- 100,000 trays a year, each holding 100 small packages of 2.9 x 2.15 mm, up to 1.8 mm thick, in rows and columns. None may turn over once covered.
- It sits inside a stack of chip trays. Measure from the middle of its foot, z up.
- Underneath: a square boss, 45.8 mm at z = -0.38, 2 degrees of draft, 0.4 mm corners, top at z = 1.27. This tray must close the pockets in that top, which lie within 18.02 mm of the x axis.
- On top: another tray with a hollow 46.05 mm square at the mouth, 1.27 mm deep, 2 degrees of draft.
- Around it: standard nests and clips for trays 50.8 ±0.25 mm square, corner at -x, +y cut at 45 degrees with 2.3 mm legs.
- No taller than 5.8 mm.
- A press of 20 N on the middle, also when standing alone on its foot.
- Washed ultrasonically; 10^4 to 10^11 ohms; stored at up to 70 °C.

Depth drives this tray. A 1.8 mm package needs a deep pocket, yet one shallower than its 2.15 mm width, or it could stand on its side. I choose 2.03 mm, with a floor of 3.05 x 2.29 mm.

Above the 1.27 mm recess, a 1.91 mm floor carries the 20 N press with about 0.3 mm of sag. The total height is 5.21 mm.

It is injection moulded in static-dissipative polycarbonate, which needs no coating that washing could strip. Tall, thin dividers fill badly, so the 4.45 x 3.65 mm pitch keeps them at least 1.0 mm thick. Five degrees of draft releases the 100 posts.

Ten rows leave a plain strip along two sides. Solid, these would be 3.94 mm thick, twice the floor, and would sink. A slot 43.4 x 2.8 mm and 1.65 mm deep in each leaves 2.29 mm. The gate enters beneath one slot, in a sunk seat clear of the pockets below.

Chips in the pockets below could cling to a smooth recess ceiling and lift out with the tray. I therefore have the mould spark-eroded over that whole ceiling to a fine texture, about 2 µm Ra, so that chips touch only its peaks. It lies square to the mould's opening and needs no extra draft, and it is far too shallow to let a chip out of its pocket. The model shows the ceiling smooth.

The model, in FreeCAD:

```python
"""Deep tray."""

import FreeCAD as App
import Part
from FreeCAD import Vector
import math

SIDE = 50.8  # at the foot, which enters the nest
RIM_H = 2.29
CORNER_R = 0.8
INDEX_CUT = 2.3  # legs of the 45 degree index corner
RIM_DRAFT = 1
PLATFORM = 45.8  # at the ledge
PLATFORM_H = 1.65
PLATFORM_R = 0.4
DRAFT = 2  # platform and recess
ROOT_R = 0.25  # eases the neck to the rim and stays under the next tray's foot
RECESS_H = 1.27
RECESS = PLATFORM + 0.25  # at its mouth; with the draft, 0.28 of play in all
# The ceiling has a fine spark-eroded texture against chip cling; it is drawn smooth
POCKET = (3.94, 3.05, 0.76)
POCKET_DRAFT = 5
POCKET_R = 0.13
COLUMNS, ROWS = 10, 10
PITCH = (4.54, 3.65)
STRIP_Y = 20.4  # middle of the plain strips
GATE_SEAT_D, GATE_SEAT_H = 4.4, 0.25  # sunk so that the trimmed sprue cannot stand proud
DEEP_RIM_H = 3.56
DEEP_POCKET = (3.05, 2.29, 2.03)  # for thicker parts, over a 1.91 mm floor
DEEP_PITCH = (4.45, PITCH[1])  # tall dividers are at least 1 mm thick so that they fill
CORING_L, CORING_W = 43.4, 2.8  # its strips are cored down to the ledge for an even wall


def rounded_rectangle(length, width, radius, z, index_cut=0):
    """Centred wire at height z; index_cut replaces the -x, +y round by a chamfer."""
    x, y, r = length / 2, width / 2, radius
    leg = index_cut or r
    up = Vector(0, 0, 1)

    def line(x1, y1, x2, y2):
        return Part.makeLine(Vector(x1, y1, z), Vector(x2, y2, z))

    def arc(cx, cy, start):
        return Part.makeCircle(r, Vector(cx, cy, z), up, start, start + 90)

    if index_cut:
        corner = line(-x + leg, y, -x, y - leg)
    else:
        corner = arc(-x + r, y - r, 90)
    return Part.Wire([
        arc(x - r, y - r, 0),
        line(x - r, y, -x + leg, y),
        corner,
        line(-x, y - leg, -x, -y + r),
        arc(-x + r, -y + r, 180),
        line(-x + r, -y, x - r, -y),
        arc(x - r, -y + r, 270),
        line(x, -y + r, x, y - r),
    ])


def drafted_block(length, width, radius, z, height, draft, index_cut=0):
    """Block that narrows from z to z + height; a negative height goes down."""
    inset = abs(height) * math.tan(math.radians(draft))
    end_cut = index_cut - inset * (2 - math.sqrt(2)) if index_cut else 0
    start = rounded_rectangle(length, width, radius, z, index_cut)
    end = rounded_rectangle(
        length - 2 * inset, width - 2 * inset, radius - inset, z + height, end_cut
    )
    return Part.makeLoft([start, end], True, True)


def make_tray(rim_h=RIM_H, pocket=POCKET, pitch=PITCH):
    """One moulding; the origin is the middle of its foot."""
    length, width, depth = pocket

    # Rim, widest at the foot, where the mould parts; index corner at -x, +y
    rim = drafted_block(SIDE, SIDE, CORNER_R, 0, rim_h, RIM_DRAFT, INDEX_CUT)

    # Platform
    platform = drafted_block(PLATFORM, PLATFORM, PLATFORM_R, rim_h, PLATFORM_H, DRAFT)
    tray = rim.fuse(platform).removeSplitter()
    root = [
        e for e in tray.Edges
        if all(
            abs(v.Z - rim_h) < 1e-4 and max(abs(v.X), abs(v.Y)) < PLATFORM / 2 + ROOT_R
            for v in e.Vertexes
        )
    ]
    tray = tray.makeFillet(ROOT_R, root)

    # Stacking recess
    tray = tray.cut(drafted_block(RECESS, RECESS, PLATFORM_R, 0, RECESS_H, DRAFT))

    # Gate seat
    seat_r = GATE_SEAT_D / 2
    tray = tray.cut(Part.makeCone(
        seat_r,
        seat_r - GATE_SEAT_H * math.tan(math.radians(DRAFT)),
        GATE_SEAT_H,
        Vector(0, STRIP_Y, RECESS_H),
    ))

    # Die pockets, sharp round the floor so that a die lies flat
    flare = depth * math.tan(math.radians(POCKET_DRAFT))
    die_pocket = drafted_block(
        length + 2 * flare, width + 2 * flare, POCKET_R + flare,
        rim_h + PLATFORM_H, -depth, POCKET_DRAFT,
    )
    pockets = [
        die_pocket.translated(Vector(
            (column - (COLUMNS - 1) / 2) * pitch[0],
            (row - (ROWS - 1) / 2) * pitch[1],
            0,
        ))
        for column in range(COLUMNS)
        for row in range(ROWS)
    ]
    return tray.cut(pockets)


tray = make_tray(DEEP_RIM_H, DEEP_POCKET, DEEP_PITCH)

# Coring in the two strips
coring = drafted_block(
    CORING_L, CORING_W, PLATFORM_R, DEEP_RIM_H + PLATFORM_H, -PLATFORM_H, POCKET_DRAFT
)
tray = tray.cut([coring.translated(Vector(0, y, 0)) for y in (-STRIP_Y, STRIP_Y)])

result = tray.removeSplitter()
Part.show(result)
```
